- The moving plate of a delta robot. It joins three hinge blocks and carries a suction tool in its middle.
- Datum: its centre. The blocks stand on top at 120 degrees, each with a foot 20 mm wide, from radius 38 to 78 mm, and a hinge axis across it at radius 58 mm.
- Each block has M3 threads underneath at radius 46 and 70 mm, and two 3 mm pins that stick out 3 mm: at radius 74 mm, 6 mm to the left, and at 42 mm, 6 mm to the right, seen from above and looking outward.
- The pins must set each block's heading closely; their distance from each other may vary.
- The tool's 10 mm stem passes through the centre, clamped between its own hexagon below, 14 mm across flats, and a nut above.
- Load: 200 N upwards on the tool when it jams on a table.
- Light, since it moves with the tool. One a year.

Heading matters most, because a turned block would make the three hinge axes fight each other. The outer pin gets a close round hole, 3.02 mm, which fixes the block's place. The inner one gets a slot of the same width, 1 mm longer and pointing at the hole, so it fixes only the heading and forgives the distance. The pins are 34 mm apart, so 0.02 mm of play allows about 0.03 degrees.

The plate is laser-cut from 3 mm aluminium, and all pin holes and slots are then milled in one set-up, which sets the 120 degrees. Their upper edges are chamfered to lead the pins in.

The outline is a triangle with its corners cut to the blocks' 20 mm. In a jam, the tool's hexagon pushes up with 200 N. The blocks are free to turn, so they hold against it only at their hinge axes, 51 mm from the hexagon. Taken as a round plate, held at radius 58 mm and stiff within the hexagon, it bends most at the hexagon's edge: 200 / 4π x (2 ln(58/7) + 0.5) = 75 N mm per mm, or some 50 MPa. Three blocks load it less evenly than a full ring would, but 5052-H32 bears at least 130 MPa before it yields, which leaves room for that. The stem's hole is 10.5 mm.

The part in build123d (millimetres):

```python
"""Platform plate."""

from math import atan2, cos, degrees, radians, sin
from build123d import *

PLATFORM_R = 58
CLEAR = {3: 3.4, 4: 4.5, 5: 5.5, 6: 6.6}
SMALL_LEAD_IN = 0.3
DOWEL_FIT = 0.02
DOWEL_SLOT = 1  # the second dowel of each pair has a slot for its mate, that much longer than wide
SHEET = 3
ARM_W = 20
BLOCK_L = 40
BLOCK_SCREWS = (-12, 12)
BLOCK_DOWELS = [(16, 6), (-16, -6)]
BLOCK_DOWEL = 3
PLATFORM_TIP = PLATFORM_R + BLOCK_L / 2
STEM_HOLE = 10.5


def turned(point, angle):
    """A point of the plane, turned about the origin."""
    c, s = cos(radians(angle)), sin(radians(angle))
    return (point[0] * c - point[1] * s, point[0] * s + point[1] * c)


def all_round(points):
    """The points of one block, repeated for all three."""
    return [turned(p, a) for a in (0, 120, 240) for p in points]


def dowel_mates(size, dowels):
    """For each pair of dowels, a reamed hole that sets the place and a milled slot that sets the heading.
    The slot points at the hole, so the distance between the two dowels needn't be close."""
    with BuildSketch() as mates:
        for hole, slot in zip(dowels[::2], dowels[1::2]):
            with Locations(hole):
                Circle((size + DOWEL_FIT) / 2)
            with Locations(slot):
                SlotCenterToCenter(DOWEL_SLOT, size + DOWEL_FIT, rotation=degrees(atan2(hole[1] - slot[1], hole[0] - slot[0])))
    return mates.sketch


PLATFORM_SCREWS = all_round([(PLATFORM_R + x, 0) for x in BLOCK_SCREWS])
PLATFORM_DOWELS = all_round([(PLATFORM_R + x, y) for x, y in BLOCK_DOWELS])

with BuildPart() as plate:
    with BuildSketch() as outline:
        Polygon(*all_round([(PLATFORM_TIP, -ARM_W / 2), (PLATFORM_TIP, ARM_W / 2)]), align=None)
        fillet(outline.vertices(), 2)
        Circle(STEM_HOLE / 2, mode=Mode.SUBTRACT)
        with Locations(*PLATFORM_SCREWS):
            Circle(CLEAR[3] / 2, mode=Mode.SUBTRACT)
    extrude(amount=SHEET)
    extrude(dowel_mates(BLOCK_DOWEL, PLATFORM_DOWELS), SHEET, mode=Mode.SUBTRACT)
    chamfer(plate.edges(Select.LAST).group_by(Axis.Z)[-1], SMALL_LEAD_IN)

result = plate.part
```
